We want a bright orange cover for the outside of a robot's hub wheel. It covers the motor's bare end and shows people that the wheel is turning. 600 a year, all alike, and cheap to replace after a scrape.

Zero is the hub's outer rim face. In the middle a nose stands 6 mm proud, 36 mm across at its end, with three M2.5 threads, 6.5 mm deep, on a 27 mm circle. Round the rim face the tyre forms a recess of 112 mm diameter and 5 mm depth. The robot's side lies 31 mm out, and the cover should stay behind it.

It spins at up to 200 rpm, gets kicked and brushed against door frames, and stands in the sun between 0 and 40 °C. The screw heads must not stick out.

Sun and a lasting colour point to ASA, coloured through, so scratches stay orange. At 600 a year a small mould pays if it stays simple, so everything draws in one direction and no slides are needed.

The cover is a 110 mm dome, 12 mm high, with 1 mm to the tyre all round. Its wall is 2.2 mm. Three panels are sunk 0.5 mm between a hexagon, a ring and three spokes, which makes the rotation visible and still leaves about 1.7 mm of wall.

Three 8 mm bosses rest on the hub's nose and hold the rim 0.3 mm off the hub, so the screws pull on solid plastic and don't bend the dome. The heads lie in 5.5 mm recesses on 2.3 mm of material; an M2.5 × 8 screw then finds 5.7 mm of thread and its head stays 1.5 mm below the surface. The recesses taper 0.1 mm a side for release, and the bosses have small fillets at their roots.

The part in build123d (millimetres):

```python
"""Wheel cover. Z = 0 is its rim, 0.3 mm outside the hub's rim face, and +Z points away from the hub. RIM_OUT and BELL_NOSE are measured from the tyre's middle."""

from math import cos, radians, sin
from build123d import *

CLEAR = {2.5: 2.9, 3: 3.4, 4: 4.5, 5: 5.5, 6: 6.6}  # clearance holes, ISO 273 medium
RIM_OUT = 22
BELL_NOSE = 28
COVER_D, COVER_HEIGHT, COVER_WALL, COVER_GAP = 110, 12, 2.2, 0.3
COVER_HEXAGON, COVER_RING, COVER_SPOKE, COVER_RELIEF, COVER_TURN = 24, 40, 8, 0.5, -36
COVER_SCREW_R, COVER_BOSS_D, COVER_RECESS_D, COVER_SEAT = 13.5, 8, 5.5, 2.3  # the recess is the DIN 974 counterbore for M2.5
COVER_BOSS_Z = BELL_NOSE - RIM_OUT - COVER_GAP
ON_FLOOR = (Align.CENTER, Align.CENTER, Align.MIN)


def around(radius, count, start=0):
    return [(radius * cos(radians(start + 360 * k / count)), radius * sin(radians(start + 360 * k / count))) for k in range(count)]


COVER_SCREWS = around(COVER_SCREW_R, 3, COVER_TURN + 60)


def circles(points, diameter, plane=Plane.XY):
    with BuildSketch(plane) as pattern:
        with Locations(*points):
            Circle(diameter / 2)
    return pattern.sketch


def dome(inset=0.0):
    """The half section under the wheel cover's face, less an inset."""
    r, top = COVER_D / 2 - inset, COVER_HEIGHT - inset
    with BuildSketch(Plane.XZ) as section:
        with BuildLine():
            Polyline((COVER_HEXAGON - 4, top), (0, top), (0, 0), (r, 0), (r - 0.1, 4 - 0.6 * inset))
            TangentArc((COVER_HEXAGON - 4, top), (r - 0.1, 4 - 0.6 * inset), tangent=(1, 0))
        make_face()
    return section.sketch


def cover_room():
    """What the wheel cover leaves hollow underneath."""
    with BuildPart() as room:
        revolve(dome(COVER_WALL), Axis.Z)
        with Locations(*[(x, y, COVER_BOSS_Z) for x, y in COVER_SCREWS]):
            Cone(COVER_BOSS_D / 2, COVER_BOSS_D / 2 + 0.15, COVER_HEIGHT - COVER_BOSS_Z, align=ON_FLOOR, mode=Mode.SUBTRACT)
        fillet(room.edges().group_by(Axis.Z)[-1].sort_by(SortBy.RADIUS)[:len(COVER_SCREWS)], COVER_WALL / 4)
        extrude(circles(COVER_SCREWS, CLEAR[2.5]), COVER_BOSS_Z + COVER_SEAT)
    return room.part


with BuildPart() as panels:  # three sunk panels between the hexagon, the ring and the spokes
    with BuildSketch():
        Circle(COVER_RING)
        RegularPolygon(COVER_HEXAGON, 6, rotation=COVER_TURN, mode=Mode.SUBTRACT)
        with PolarLocations(COVER_RING / 2, 3, COVER_TURN):
            Rectangle(COVER_RING + 2, COVER_SPOKE, mode=Mode.SUBTRACT)
    extrude(amount=COVER_HEIGHT + 1)
    revolve(dome(COVER_RELIEF), Axis.Z, mode=Mode.SUBTRACT)
with BuildPart() as cover:
    revolve(dome(), Axis.Z)
    add(panels.part, mode=Mode.SUBTRACT)
    add(cover_room(), mode=Mode.SUBTRACT)
    with Locations(*[(x, y, COVER_BOSS_Z + COVER_SEAT) for x, y in COVER_SCREWS]):
        Cone(COVER_RECESS_D / 2 - 0.1, COVER_RECESS_D / 2, COVER_HEIGHT - COVER_BOSS_Z - COVER_SEAT, align=ON_FLOOR, mode=Mode.SUBTRACT)

result = cover.part
```
